- Job: removable frame under a cleaning robot's brush roller. It forms the suction opening, keeps rugs and cords off the roller, and holds the roller's end bearing up. Owners remove it by hand.
- Datum: roller's middle, projected to the floor; x left, y aft, z up.
- Roller: radius 20 mm, 154 mm long, axis z 20. Bearing holder: 12.6 mm across, x 82.5 to 89.5.
- Housing: front wall's inner face y −20.7, with windows at x ±62, 9.6 mm wide, z 10.9 to 13.3. Rear ledges reach from x ±64.5 to ±87.2; front y 25.7, rear y 37.9, z 8.9 to 10.8.
- Two sliding latches grip these ledges; finger access x ±39 to ±57, y 32.5. Springs 4 mm across, seated at x ±26, push them outward. A cover on z 13.2 shuts them in, held by two 2.2 mm thread-forming screws at x ±18, y 32.5.
- Two 1 mm wire staples cross at x ±26.5; legs y −18.4 and 18.5.
- Room: x −99.7 to 93.7, y −23.5 to 40; at least 4 mm above the floor.
- Load: 28 N resting on it, plus rug drag.
- 60,000 a year.

I mould the frame in ABS with a 1.8 mm wall, 192 by 61.4 mm, round an opening of 160 by 31 mm.

Its underside slopes from 7 mm at the front edge to 5 mm, so it rides up on rug edges. Skids at both ends stand 0.3 mm lower and take the rubbing.

It must come off without tools, so two hooks, 8 mm wide, reach forward into the housing's windows and the rear swings up to the latches. Raised corners embrace the ledges with 0.25 mm of play at the sides, and their mouths flare to find them. They also reach round the ledges' front faces. Without that, drag from a rug could pull the hooks out of their windows.

A small pad rises to z 13.7, just under the bearing holder, and so the guard locks the roller in. The wires sit in bosses with 1.05 mm holes. Windows 18 by 9 mm let a finger reach the latches, guide walls keep these straight, and sunk arrows show which way they open.

The part in FreeCAD (millimetres):

```python
"""Roller guard. The origin is the robot's middle on the floor, not the brief's datum: the roller's middle lies at x 3, y 33. x left, y aft, z up."""

import math

import FreeCAD as App
import Part
from FreeCAD import Vector

DRAFT = 0.6
SMALL_PILOT = 1.7
SMALL_BOSS_D = 5.2
ROLLER_X, ROLLER_Y, ROLLER_Z, ROLLER_R, ROLLER_L = 3, 33, 20, 19.95, 154
CHAMBER_R = 20.7
CHAMBER_L = 160.4
CHAMBER_Z = 8.9
GUARD_X, GUARD_Y, GUARD_Z, GUARD_T, GUARD_TOP = 96, (11, 72.4), (7, 5, 6.7), 1.8, 8.7
GUARD_HOOK_X, GUARD_HOOK_W, GUARD_HOOK_Z, GUARD_PLAY = 62, 8, (11.2, 12.7), 0.25
OPENING_W, OPENING_SPAN = 160, (17.5, 48.5)
WIRE_X, WIRE_Y, WIRE_Z, WIRE_D, WIRE_TOP = 26.5, (14.6, 51.5), 5.5, 1, 9.3  # the front ends are anchored 3 ahead of the opening
LATCH_X = (39, 57)
LATCH_Y = 65.5
LATCH_W = 9
LEDGE_END = 87.2
COVER_Z = 13.2
LATCH_SPRING_X = 26
COVER_SCREW_X = 18
LEDGE_Y, GUARD_STOP_X, CORNER_T = ROLLER_Y + CHAMBER_R + 5, 83, 2.3  # stops ahead of the ledges hold the guard in its hooks against the floor's drag
ARROW_X = 33.4
SIDES = (1, -1)  # left, right


def rect(x0, x1, y0, y1):
    """Corners, anticlockwise."""
    return [(x0, y0), (x1, y0), (x1, y1), (x0, y1)]


def pad(length, width, at=(0, 0)):
    return rect(at[0] - length / 2, at[0] + length / 2, at[1] - width / 2, at[1] + width / 2)


def at_roller(corners):
    """The outline on both sides of the roller's middle, still anticlockwise."""
    return [[(ROLLER_X + side * x, y) for x, y in corners[::side]] for side in SIDES]


def hull(base, top):
    """A solid with flat flanks between two polygons."""
    polygons = [base, top]
    for i in range(len(base)):
        polygons.append([base[i - 1], base[i], top[i], top[i - 1]])
    faces = [Part.Face(Part.makePolygon(points + points[:1])) for points in polygons]
    return Part.makeSolid(Part.Shell(faces))


def tapered(corners, z0, z1, angle=DRAFT):
    """The anticlockwise outline drawn from z0 to z1, narrowing as it goes."""
    inset = abs(z1 - z0) * math.tan(math.radians(angle))
    base = [Vector(x, y, z0) for x, y in corners]
    top = []
    for i, corner in enumerate(base):
        a = (corner - base[i - 1]).normalize()
        b = (base[(i + 1) % len(base)] - corner).normalize()
        na, nb = Vector(-a.y, a.x, 0), Vector(-b.y, b.x, 0)
        top.append(corner + (na + nb) * (inset / (1 + na.dot(nb))) + Vector(0, 0, z1 - z0))
    return hull(base, top)


def tapered_disc(d, x, y, z0, z1):
    inset = abs(z1 - z0) * math.tan(math.radians(DRAFT))
    return Part.makeCone(d / 2, d / 2 - inset, abs(z1 - z0), Vector(x, y, z0), Vector(0, 0, 1 if z1 > z0 else -1))


def rounded_slab(x0, x1, y0, y1, r, top, bottom):
    """A slab with rounded corners, narrowing downwards."""
    small = r - (top - bottom) * math.tan(math.radians(DRAFT))
    x0, x1, y0, y1 = x0 + r, x1 - r, y0 + r, y1 - r

    def cross(reach, z):
        return [Vector(x, y, z) for x, y in (
            (x0, y0 - reach), (x1, y0 - reach), (x1, y0),
            (x1 + reach, y0), (x1 + reach, y1), (x1, y1),
            (x1, y1 + reach), (x0, y1 + reach), (x0, y1),
            (x0 - reach, y1), (x0 - reach, y0), (x0, y0))]

    corners = []
    for turn, (x, y) in enumerate(((x1, y1), (x0, y1), (x0, y0), (x1, y0))):
        cone = Part.makeCone(small, r, top - bottom, Vector(x, y, bottom), Vector(0, 0, 1), 90)
        cone.rotate(Vector(x, y, 0), Vector(0, 0, 1), 90 * turn)
        corners.append(cone)
    return hull(cross(small, bottom), cross(r, top)).fuse(corners).removeSplitter()


def along_x(corners, x0, x1):
    """An outline in (y, z) drawn along x; a third number rounds that corner."""
    points = [Vector(x0, corner[0], corner[1]) for corner in corners]
    ends, arcs = [], []
    for i, corner in enumerate(corners):
        point = points[i]
        if len(corner) < 3:
            ends.append((point, point))
            arcs.append(None)
            continue
        r = corner[2]
        a = (points[i - 1] - point).normalize()
        b = (points[(i + 1) % len(points)] - point).normalize()
        half = a.getAngle(b) / 2
        start, end = point + a * (r / math.tan(half)), point + b * (r / math.tan(half))
        middle = point + (a + b).normalize() * (r / math.sin(half) - r)
        ends.append((start, end))
        arcs.append(Part.Arc(start, middle, end).toShape())
    edges = []
    for i, arc in enumerate(arcs):
        edges.append(Part.makeLine(ends[i - 1][1], ends[i][0]))
        if arc:
            edges.append(arc)
    return Part.Face(Part.Wire(edges)).extrude(Vector(x1 - x0, 0, 0))


END_CAP_X, END_CAP_D, END_CAP_L = ROLLER_X + ROLLER_L / 2 + 5.5, 12.6, 7


def over_guard(lift=0.0):
    """All that lies over the guard's underside."""
    front, sole, rear = (z + lift for z in GUARD_Z)
    return along_x([(0, front + 1.3), (28, sole, 40), (56, sole), (59, rear), (80, rear), (80, 30), (0, 30)], -110, 110)


(front, rear), (inner, outer), plate = GUARD_Y, LATCH_X, GUARD_Z[2] + GUARD_T
wires = [(ROLLER_X + side * WIRE_X, y) for side in SIDES for y in WIRE_Y]

lands = along_x([(0, GUARD_Z[0] + 1), (27, GUARD_Z[1] - 0.3, 40), (60, GUARD_Z[1] - 0.3, 30), (80, GUARD_Z[2] + 0.5), (80, 30), (0, 30)], -110, 110)
skids = [lands.common(tapered(c, GUARD_TOP, 4)) for c in at_roller(rect(OPENING_W / 2, 105, 5, 75))]  # skids at both ends
guard = rounded_slab(-GUARD_X, GUARD_X, front, rear, 1, GUARD_TOP, 4)
guard = guard.common(over_guard().fuse(skids).removeSplitter())
guard = guard.cut(tapered(rect(1.2 - GUARD_X, GUARD_X - 1.2, front + 1.3, rear - 1.3), GUARD_TOP, 4).common(over_guard(GUARD_T)))

cross_rib = rect(-78, 84, 53.9, 55.5)
ribs = at_roller(rect(CHAMBER_L / 2, CHAMBER_L / 2 + 1.6, front + 1, 56)) + [cross_rib]
guard = guard.fuse([tapered(c, GUARD_Z[1] + 2.2, GUARD_TOP, 0) for c in ribs]).removeSplitter()
ribs = at_roller(rect(CHAMBER_L / 2, CHAMBER_L / 2 + 1.6, 20, 56)) + [cross_rib]
guard = guard.fuse([tapered(c, GUARD_Z[1] + 1.7, GUARD_TOP, 0).common(over_guard(1)) for c in ribs]).removeSplitter()
guard = guard.fuse(tapered(pad(END_CAP_L - 1.5, 2, (END_CAP_X + END_CAP_L / 2, ROLLER_Y)), GUARD_Z[1] + 1, ROLLER_Z - END_CAP_D / 2)).removeSplitter()  # keeps the end cap in
guard = guard.fuse([tapered_disc(3.4, x, y, GUARD_Z[1], WIRE_TOP).common(over_guard(1)) for x, y in wires]).removeSplitter()

wall, (under, over) = ROLLER_Y - CHAMBER_R + GUARD_PLAY, GUARD_HOOK_Z
hook = along_x([(front + 1, GUARD_TOP - 0.8), (wall + 1.8, GUARD_TOP - 0.8), (wall + 1.6, over), (front - 0.2, over), (front - 0.2, under), (wall, under), (wall, GUARD_TOP), (front + 1, GUARD_TOP)], -110, 110)
hooks = [hook.common(tapered(c, GUARD_TOP - 0.8, over)) for c in at_roller(pad(GUARD_HOOK_W, 20, (GUARD_HOOK_X, front)))]
guard = guard.fuse(hooks).removeSplitter()  # they reach into windows of the housing

x, stop, y = LEDGE_END + GUARD_PLAY, LEDGE_Y - GUARD_PLAY / 2, rear - 1.5 + GUARD_PLAY
sections = []
for flare, z in ((0, GUARD_TOP), (0.02, CHAMBER_Z + 1.4), (1.2, COVER_Z)):
    points = [Vector(px, py, z) for px, py in rect(ROLLER_X - x - flare, ROLLER_X + x + flare, stop - flare, y + flare / 3)]
    sections.append(Part.makePolygon(points + points[:1]))
funnel = Part.makeLoft(sections, True, True)
corner = [
    (GUARD_STOP_X, stop - CORNER_T), (x + CORNER_T, stop - CORNER_T), (x + CORNER_T, rear), (x - 8, rear),
    (x - 8, y), (x, y), (x, stop), (GUARD_STOP_X, stop),
]
corners = [tapered(c, GUARD_Z[1] + 1, COVER_Z).common(over_guard(1)).cut(funnel) for c in at_roller(corner)]
guard = guard.fuse(corners).removeSplitter()  # corners that centre it on the housing and stop it fore and aft

guides = [
    (LATCH_SPRING_X - 1.4, LATCH_Y - 3.7), (inner - 6.4, LATCH_Y - 3.7), (inner - 6.4, LATCH_Y - 6.8), (outer + 5, LATCH_Y - 6.8),
    (outer + 5, LATCH_Y - 5.6), (inner - 5, LATCH_Y - 5.6), (inner - 5, LATCH_Y - 2.3), (LATCH_SPRING_X, LATCH_Y - 2.3),
    (LATCH_SPRING_X, LATCH_Y + 2.3), (inner - 5, LATCH_Y + 2.3), (inner - 5, LATCH_Y + 5.6), (outer + 5, LATCH_Y + 5.6),
    (outer + 5, LATCH_Y + 6.8), (inner - 6.4, LATCH_Y + 6.8), (inner - 6.4, LATCH_Y + 3.7), (LATCH_SPRING_X - 1.4, LATCH_Y + 3.7),
]
screws = [ROLLER_X + side * COVER_SCREW_X for side in SIDES]
bosses = [tapered_disc(SMALL_BOSS_D, sx, LATCH_Y, plate - 0.5, COVER_Z) for sx in screws]
guard = guard.fuse([tapered(c, plate - 0.5, COVER_Z) for c in at_roller(guides)] + bosses).removeSplitter()
guard = guard.cut([tapered_disc(SMALL_PILOT + 0.05, sx, LATCH_Y, COVER_Z, plate - 0.6) for sx in screws])

guard = guard.cut(tapered(rect(ROLLER_X - OPENING_W / 2, ROLLER_X + OPENING_W / 2, *OPENING_SPAN), 0, GUARD_TOP + 2, 0))
guard = guard.cut(Part.makeCylinder(ROLLER_R + 0.4, OPENING_W, Vector(ROLLER_X - OPENING_W / 2, ROLLER_Y, ROLLER_Z), Vector(1, 0, 0)))
guard = guard.cut([tapered(c, 0, plate, 0) for c in at_roller(rect(inner, outer, LATCH_Y - LATCH_W / 2, LATCH_Y + LATCH_W / 2))])
guard = guard.cut([tapered(c, 0, WIRE_Z + 1.1, 0) for c in at_roller(rect(WIRE_X - 0.6, WIRE_X + 0.6, OPENING_SPAN[1] - 1, WIRE_Y[1] + 0.6))])
guard = guard.cut([Part.makeCylinder((WIRE_D + 0.05) / 2, WIRE_TOP, Vector(wx, wy, 0)) for wx, wy in wires])
arrow = [(ARROW_X - 1.8, LATCH_Y), (ARROW_X + 1.6, LATCH_Y - 2), (ARROW_X + 1.6, LATCH_Y + 2)]
guard = guard.cut([tapered(c, 0, GUARD_Z[2] + 0.8, 0) for c in at_roller(arrow)])  # the way the latches open

result = guard.removeSplitter()
Part.show(result)
```
